- Keeps a welding torch cable, Ø20, apart from five Ø4 leads inside a robot's hollow forearm joint.
- Datum: rear face of the tube that holds it, positive forward.
- Tube: Ø50 down to a shoulder at 15 mm, then Ø48 to its end at 144 mm. Entry is from the rear only.
- Leads: on a circle of radius 19.5, at 60°, 120°, 180°, 240° and 300°. A rubber ring, Ø28 inside and 6 mm thick, grips them from 5 to 11 mm.
- Ahead, a cable guide with a Ø41.6 mouth at 173 mm turns ±180° about the same axis. No lead may slip into it.
- In front of the tube the leads bend away into a coil and must not rub on its rim.
- 300 a year.

Flared bores, belled holes and collars in one long piece would need a complicated mould. At 300 a year I print it in PA12 powder.

The core is a sleeve of 25 mm bore and 2 mm wall, so the torch cable lies loose. A collar at the rear, Ø49.6, stops on the tube's shoulder and backs the rubber ring. A front collar, Ø47.6, slides through the Ø48 bore and ends 2 mm beyond the tube. Its five 5 mm holes flare to 7 at the mouth, which keeps the leads clear of the rim. A flare this short turns only 23°, though, and would end in a sharp corner, on which the leads would chafe as they bend into the coil. So I round these five corners to a radius of 0.5 mm, which opens the mouths to 7.7.

The nose widens to Ø39 and reaches 10 mm into the turning guide. The gap left there is about 1.5 mm, too small for a 4 mm lead.

CAD program (build123d, mm):

```python
"""J4 divider. Its nose reaches into the cable guide's mouth, so that no lead can get in beside the torch cable.

X points forward along the joint's axis; the datum, the rear face of the tube, lies at X = 107.
"""

import math
from build123d import *

WAYS = {"+X": (1, 0, 0), "-X": (-1, 0, 0), "+Y": (0, 1, 0), "-Y": (0, -1, 0), "+Z": (0, 0, 1), "-Z": (0, 0, -1)}


def polar(radius, angle, about=(0, 0)):
    return about[0] + radius * math.cos(math.radians(angle)), about[1] + radius * math.sin(math.radians(angle))


def spot(way, level, point=(0, 0)):
    """A place on a face that looks along way, its z pointing out; point holds the other two coordinates in x, y, z order."""
    k = "XYZ".index(way[1])
    origin = (*point[:k], level, *point[k:])
    return Location(Plane(origin, (0, 1, 0) if way[1] == "X" else (1, 0, 0), WAYS[way]))


BARREL_X = (120, 148, 190)
GEAR_COVER_T = 8
J4_TUBE_BORE = 48
J4_TUBE_FLANGE = (80, 5)
J4_TUBE_END = 251
DIVIDER_D, DIVIDER_BORE, DIVIDER_PLAY, DIVIDER_NOSE = 29, 25, 0.4, (39, 272, 290)  # the nose's diameter, and where it begins and ends
DIVIDER_SEAT, DIVIDER_COLLARS, DIVIDER_HOLE, DIVIDER_BELL = (50, 15), (4, 12), 5, (7, 5)  # the tube's counterbore; the collars' lengths; a hole's mouth and that mouth's length
DIVIDER_ROUND = 0.5  # on the corners of the holes' mouths, over which the leads bend into their coil
DIVIDER_MOUTH, GROMMET_T = J4_TUBE_END + 2, 6
IN_J4 = {"J6 encoder": (60, 900), "J6 power": (120, 915), "J5 power": (180, 1060), "J5 encoder": (240, 1075), "earth": (300, 1090)}  # each lead's angle in the tube, and where it leaves the coil
LEAD_R = 19.5


def contour(start, steps, lead=0.5, inside=False):
    """The (radius, z) outline through steps of (diameter, end), chamfered at each outer corner."""
    points, way = [], -1 if inside else 1
    for k, (d, end) in enumerate(steps):
        r = d / 2
        first = k == 0 or way * (d - steps[k - 1][0]) > 2 * lead
        last = k == len(steps) - 1 or way * (d - steps[k + 1][0]) > 2 * lead
        points += [(r - way * lead, start), (r, start + lead)] if first and lead else [(r, start)]
        points += [(r, end - lead), (r - way * lead, end)] if last and lead else [(r, end)]
        start = end
    return points


def turned(outside, inside=None, mode=Mode.ADD, axis="Z", centre=(0, 0)):
    """Revolves what lies between two (radius, length) outlines."""
    inside = inside or [(0, outside[0][1]), (0, outside[-1][1])]
    points = list(dict.fromkeys([*outside, *inside[::-1]]))
    place = spot("+" + axis, 0, centre)
    section = Face(Wire.make_polygon([(r, 0, z) for r, z in points]))
    revolve(section.moved(place), Axis(place), mode=mode)


def edges_on(part, axis, level):
    """The outer edges of the flat faces that lie across axis at level."""
    across = {"X": Axis.X, "Y": Axis.Y, "Z": Axis.Z}[axis]
    return [edge for face in part.faces().filter_by(across).filter_by_position(across, level - 0.01, level + 0.01) for edge in face.outer_wire().edges()]


GEAR_COVER_X = BARREL_X[0] - GEAR_COVER_T
DIVIDER_REAR = GEAR_COVER_X - J4_TUBE_FLANGE[1]
DIVIDER_STOP = DIVIDER_REAR + DIVIDER_SEAT[1]
GROMMET_X = DIVIDER_STOP - DIVIDER_COLLARS[0] - GROMMET_T
LEAD_WAYS = [polar(LEAD_R, angle) for angle, last in IN_J4.values()]

(nose, begin, end), (rear, front), (bell, length) = DIVIDER_NOSE, DIVIDER_COLLARS, DIVIDER_BELL
steps = [(DIVIDER_D, DIVIDER_STOP - rear), (DIVIDER_SEAT[0] - DIVIDER_PLAY, DIVIDER_STOP), (DIVIDER_D, DIVIDER_MOUTH - front), (J4_TUBE_BORE - DIVIDER_PLAY, DIVIDER_MOUTH), (DIVIDER_D, begin)]
r, hole = DIVIDER_BORE / 2, DIVIDER_HOLE / 2
with BuildPart() as divider:
    turned([*contour(DIVIDER_REAR, steps, 0.3)[:-2], (DIVIDER_D / 2, begin), (nose / 2, end)], [(r + 0.7, DIVIDER_REAR), (r, DIVIDER_REAR + 2), (r, begin), (nose / 2 - (DIVIDER_D / 2 - r), end)], axis="X")
    fillet(edges_on(divider.part, "X", end) + divider.faces().sort_by(Axis.X)[-1].inner_wires().edges(), 0.6)
    with BuildPart(mode=Mode.PRIVATE) as lead_way:
        with BuildSketch(Plane.XY):
            with BuildLine():
                Polyline((DIVIDER_MOUTH, bell / 2), (DIVIDER_MOUTH, 0), (GROMMET_X, 0), (GROMMET_X, hole), (DIVIDER_MOUTH - length, hole))
                TangentArc((DIVIDER_MOUTH - length, hole), (DIVIDER_MOUTH, bell / 2), tangent=(1, 0))
            make_face()
        revolve(axis=Axis.X)
    with Locations(*[(0, *at) for at in LEAD_WAYS]):
        add(lead_way.part, mode=Mode.SUBTRACT)
    fillet([edge for edge in divider.edges().filter_by(GeomType.CIRCLE) if abs(edge.radius - bell / 2) < 0.01], DIVIDER_ROUND)

result = divider.part
```
